- Holds a small gearmotor against a 2.5 mm wooden wall in a toy; the motor stalls at 40 N mm.
- Datum: on the wall's face, at the gearbox's centreline and the height of its locating nub. Left and right are as seen from behind the wall.
- Gearbox: 18.8 mm wide, standing 22.5 mm off the wall, its edges rounded to a 0.9 mm radius. The nub is 4 mm across and 2 mm high, on the left flank, 11.25 mm off the wall.
- Screws, 2.3 × 7 mm, come through the wall from behind at 14.2 left, 0.4 up and at 14.2 right, 10.0 down.
- An 8.2 mm coupling turns on the output shaft, 11 mm above the nub, alongside the left flank.
- The side walls are more than 25 mm away.
- A child slides it over the gearbox by hand.
- 20,000 a year.

A U-shaped strap with two feet clamps the gearbox with only two screws. At 20,000 a year I mould it in ABS, with walls 2.6 mm thick.

Clamping needs a gap. The U is 22.2 mm deep inside for a 22.5 mm gearbox, so its feet stand 0.3 mm off the wall until the screws pull them in. The feet are 4.6 mm thick; the screws reach 4.2 mm into their 1.8 mm pilots, or 4.5 mm if the gap closes fully.

The nub sits in a 4.1 mm hole. A groove leads it there, its floor 1.8 mm from the gearbox's flank at the foot and 1.6 mm at the hole; being closer than the nub's 2 mm, it makes the cheek flex and snap home.

The strap is about 18 mm long at the wall and ends about 3 mm below the coupling. Its open ends lean 3°, because the mould halves shut against each other there. Both cheeks carry a pattern of 2 mm holes, formed by pins on two slides.

CAD program (CadQuery, mm):

```python
"""Motor bracket. A perforated U that straps the gearbox to the wall. Its feet stand on z = 0, which is 0.3 off the wall until the screws pull them in; x is across the gearbox, to the left from its centreline, and y along it, upward from 4.8 below the nub."""

import math
import cadquery as cq

PILOT_D = 1.8
INSIDE_Y = 29
MOTOR_W = 22.5
CAM_AXIS = (INSIDE_Y - MOTOR_W / 2, 64.3)
MOTOR_T = 18.8
NUB_D, NUB_H, NUB_AT = 4, 2, -11
BRACKET_H, BRACKET_T, BRACKET_PITCH, BRACKET_HOLE_D = 17, 2.6, 5.2, 2
BRACKET_FOOT, BRACKET_FOOT_T, BRACKET_SCREW_X, BRACKET_SCREW_Z = 16.6, 4.6, 14.2, 5.2
BRACKET_FILLET = 0.8
BRACKET_DRAW = 0.3  # its feet stand so far off the wall, so that its screws clamp the gearbox
BRACKET_IN = MOTOR_W - BRACKET_DRAW
BRACKET_END_DRAFT = 3  # the mould's halves shut on each other along its open ends
BRACKET_BASE = BRACKET_H + (BRACKET_IN + BRACKET_T) * math.tan(math.radians(BRACKET_END_DRAFT))
BRACKET_Z = CAM_AXIS[1] + NUB_AT - BRACKET_SCREW_Z + 0.4
BRACKET_NUB = (CAM_AXIS[1] + NUB_AT - BRACKET_Z, BRACKET_IN - MOTOR_W / 2)
DRAFT = 1
SIDES = (1, -1)  # left, right


def nub_groove():
    """Leads the gearbox's nub up the bracket's cheek, and ends 0.4 short of its height, so that it snaps into its hole"""
    reach = MOTOR_T / 2 + NUB_H - 0.2
    profile = cq.Sketch().rect(reach, NUB_D + 1.4).vertices().fillet(1)
    return (
        cq.Workplane("XY", origin=(reach / 2, BRACKET_NUB[0], 0))
        .placeSketch(profile)
        .extrude(BRACKET_NUB[1], taper=DRAFT)
    )


inner, outer, top = MOTOR_T / 2, MOTOR_T / 2 + BRACKET_T, BRACKET_IN + BRACKET_T
groove = nub_groove()
grid = [(j * BRACKET_PITCH / 2, BRACKET_NUB[1] + i * BRACKET_PITCH / 2) for j in range(-2, 3) for i in range(-1, 4) if (i + j) % 2 == 0]

bracket = (
    cq.Workplane("XZ")
    .polyline([(inner + 0.2, 0), (BRACKET_FOOT + 0.1, 0), (BRACKET_FOOT, BRACKET_FOOT_T), (outer + 0.2, BRACKET_FOOT_T),
               (outer, top), (0, top), (0, BRACKET_IN), (inner, BRACKET_IN)])
    .close()
    .extrude(BRACKET_BASE / 2, both=True)
)
for corner, radius in (((outer, top), BRACKET_T), ((inner, BRACKET_IN), BRACKET_FILLET), ((outer + 0.2, BRACKET_FOOT_T), BRACKET_FILLET)):
    bracket = bracket.edges(cq.selectors.NearestToPointSelector((corner[0], 0, corner[1]))).fillet(radius)
bracket = bracket.mirror("YZ", union=True)

base_y = BRACKET_BASE / 2
top_y = base_y - top * math.tan(math.radians(BRACKET_END_DRAFT))
ends = (
    cq.Workplane("YZ")
    .polyline([(-base_y, 0), (base_y, 0), (top_y, top), (-top_y, top)])
    .close()
    .extrude(2 * BRACKET_FOOT, both=True)
)
holes = (
    cq.Workplane("YZ")
    .pushPoints([p for p in grid if math.dist(p, BRACKET_NUB) > NUB_D])
    .circle(BRACKET_HOLE_D / 2)
    .extrude(2 * BRACKET_FOOT, both=True)
)
nub_hole = cq.Workplane("YZ").center(*BRACKET_NUB).circle(NUB_D / 2 + 0.05).extrude(2 * outer)
pilots = (
    cq.Workplane("XY")
    .pushPoints([(s * BRACKET_SCREW_X, s * BRACKET_SCREW_Z) for s in SIDES])
    .circle(PILOT_D / 2)
    .extrude(BRACKET_FOOT_T)
)

result = bracket.intersect(ends).cut(holes).cut(nub_hole).cut(groove).cut(pilots)
```
